- Flap on the inner side of a toy robot's left shin. It is latched shut for walking and swings 180° open for another form.
- Datum: ankle axis and the shin's seam; x outward, y back, z up. The shin's inner face is at x -7.1, and the flap lies on it.
- Hinge: a sprung clip on the shin, y 8.2 to 14.2, grips a bar 2.4 mm across at x -8.9, z 1.
- Latch: a ribbed socket in the shin for a 1.6 mm peg, 2.1 mm deep, at y -2.4, z 29.4.
- A fixed ring, 6 mm across, comes in to x -9.1 at most. As the leg moves, its centre runs between (y 12.5, z 25.9) and (11.9, 20.8).
- The leg's drive link passes at x -10.3, above z 17.
- It should cover the shin's face, about 33 mm square.
- 200,000 a year, dry.

Above z 17 there is 3.2 mm between shin and link. A flap 2.4 mm thick stays 0.8 mm clear of the link.

The ring comes in deeper than the flap's outer face at x -9.5, so I sink a recess to x -8.3, which leaves 0.8 mm. It is 7.4 mm wide and follows the ring's path with at least 0.4 mm at the sides.

The hinge bar stands between two lugs, 0.15 mm clear of the clip at each end, over a window that lets the clip through. The lower edge is bevelled, or it would strike the shin as the flap swings. Square lugs would strike it too: their lower outer corners, 1.5 mm out from the bar's axis and 1.3 mm below it, would swing round at 1.98 mm, and the shin's face is only 1.8 mm from that axis. They would catch by 0.18 mm on the way to 180°, so both corners have a 0.6 mm chamfer; that brings them to 1.66 mm and leaves 0.14 mm. At the top a 1.6 mm peg, 2 mm long, presses into the shin's socket and keeps the flap shut.

I mould it in ABS, since the clip needs a smooth, tough bar and the peg some give. Five slots pass through the plate, its back is relieved inside a 2 mm rim, and the outer rim is rounded by 0.8 mm.

The model, in CadQuery:

```python
"""Left side panel."""

import math
import cadquery as cq

SHELL = 2.0
WALL = 1.2
DRAFT = 1.0
GAP = 0.15  # between faces that pass each other
LEAD_IN = 0.3
PEG_D = 1.6
SHIN_INNER = 7.1
INNER_SLOT_W = 3.6
FLAP_T, FLAP_BAR, FLAP_BAR_D, FLAP_BAR_Y = 2.4, (-8.9, 1), 2.4, (8.2, 14.2)
FLAP_CLIP_HALF = 2.3
FLAP = [(-5.5, -0.5, 1), (-5.5, 33, 4), (6.6, 33, 3), (27.8, 21.3, 1.5), (27.8, -0.5, 1)]
# the outline of the flap, drawn in by SHELL
FLAP_INSIDE = [(-3.5, 1.5, 0.2), (-3.5, 31, 2), (6.0847, 31, 1), (25.8, 20.1194, 0.2), (25.8, 1.5, 0.2)]
FLAP_SLOTS = [((12.6, 7.1), (0, 10.7)), ((23, 7.8), (17.5, 10.6)), ((22.7, 16), (18.6, 18)), ((4, 16.8), (0, 18.6)), ((4.6, 24.2), (0, 26.3))]
FLAP_RECESS, FLAP_RECESS_W, FLAP_LATCH = ((11.2, 18.6), (14.2, 33)), 7.4, (-2.4, 29.4)


def contour(outline):
    """The face inside an outline of (y, z, corner radius)."""
    points = [(y, z) for y, z, _ in outline]
    sketch = cq.Sketch().polygon(points + points[:1])
    for y, z, radius in outline:
        sketch = sketch.reset().vertices(cq.selectors.NearestToPointSelector((y, z, 0))).fillet(radius)
    return sketch.reset()


def slot(a, b, width, start, end):
    """A round-ended slot between two centres, from start to end along X."""
    length, angle = math.dist(a, b), math.degrees(math.atan2(b[1] - a[1], b[0] - a[0]))
    return (
        cq.Workplane("YZ", origin=(start, 0, 0))
        .pushPoints([((a[0] + b[0]) / 2, (a[1] + b[1]) / 2)])
        .slot2D(length + width, width, angle)
        .extrude(end - start)
    )


def make_left_side_panel():
    """Slotted flap, hinged and latched on the inner side of the shin, with a recess for the guide ring."""
    back, face = -SHIN_INNER, -SHIN_INNER - FLAP_T
    inner = cq.Workplane("YZ", origin=(back, 0, 0))

    part = (
        inner.placeSketch(contour(FLAP))
        .extrude(-FLAP_T, taper=DRAFT)
        .faces("<X").edges().fillet(0.8)
    )
    hollow = (
        inner.placeSketch(contour(FLAP_INSIDE))
        .extrude(SHELL - FLAP_T, taper=DRAFT)
        .cut(slot(*FLAP_RECESS, FLAP_RECESS_W + 2 * WALL, face, back))
        .cut(inner.moveTo(*FLAP_LATCH).circle((PEG_D + 1) / 2).extrude(-FLAP_T))
    )
    part = part.cut(hollow).cut(slot(*FLAP_RECESS, FLAP_RECESS_W, face, back - WALL))
    for a, b in FLAP_SLOTS:
        part = part.cut(slot(a, b, INNER_SLOT_W, face, back))

    # hinge bar between two lugs; the lower edge is bevelled to swing clear of the shin
    for y in (FLAP_BAR_Y[0] - GAP - 1.6, FLAP_BAR_Y[1] + GAP):
        lug = cq.Workplane(origin=(FLAP_BAR[0] - 1.5, y, FLAP_BAR[1] - 1.3)).box(
            back - FLAP_BAR[0] + 1.5, 1.6, 3.1, centered=False
        )
        part = part.union(lug)
    clip_room = cq.Workplane(origin=(face, FLAP_BAR_Y[0] - GAP, -2)).box(
        FLAP_T, FLAP_BAR_Y[1] - FLAP_BAR_Y[0] + 2 * GAP, FLAP_BAR[1] + FLAP_CLIP_HALF + 0.8 + 2, centered=False
    )
    bevel = (
        cq.Workplane("XZ")
        .polyline([(back, FLAP_BAR[1] + 0.2), (back - 2, FLAP_BAR[1] - 2.2), (back, FLAP_BAR[1] - 2.2)])
        .close()
        .extrude(FLAP[-1][0] + 1, both=True)
    )
    # the lugs' lower outer corners lose 0.6, to swing clear of it too
    lug_bevel = (
        cq.Workplane("XZ")
        .polyline([
            (FLAP_BAR[0] - 0.7, FLAP_BAR[1] - 1.5),
            (FLAP_BAR[0] - 1.7, FLAP_BAR[1] - 0.5),
            (FLAP_BAR[0] - 1.7, FLAP_BAR[1] - 1.5),
        ])
        .close()
        .extrude(FLAP[-1][0] + 1, both=True)
    )
    part = part.cut(clip_room).cut(bevel).cut(lug_bevel)

    bar = (
        cq.Workplane("XZ", origin=(0, FLAP_BAR_Y[1] + WALL, 0))
        .moveTo(*FLAP_BAR)
        .circle(FLAP_BAR_D / 2)
        .extrude(FLAP_BAR_Y[1] - FLAP_BAR_Y[0] + 2 * WALL)
    )
    latch = (
        inner.moveTo(*FLAP_LATCH)
        .circle(PEG_D / 2)
        .extrude(SHELL)
        .faces(">X").edges().chamfer(LEAD_IN)
    )
    return part.union(bar).union(latch)


result = make_left_side_panel()
```
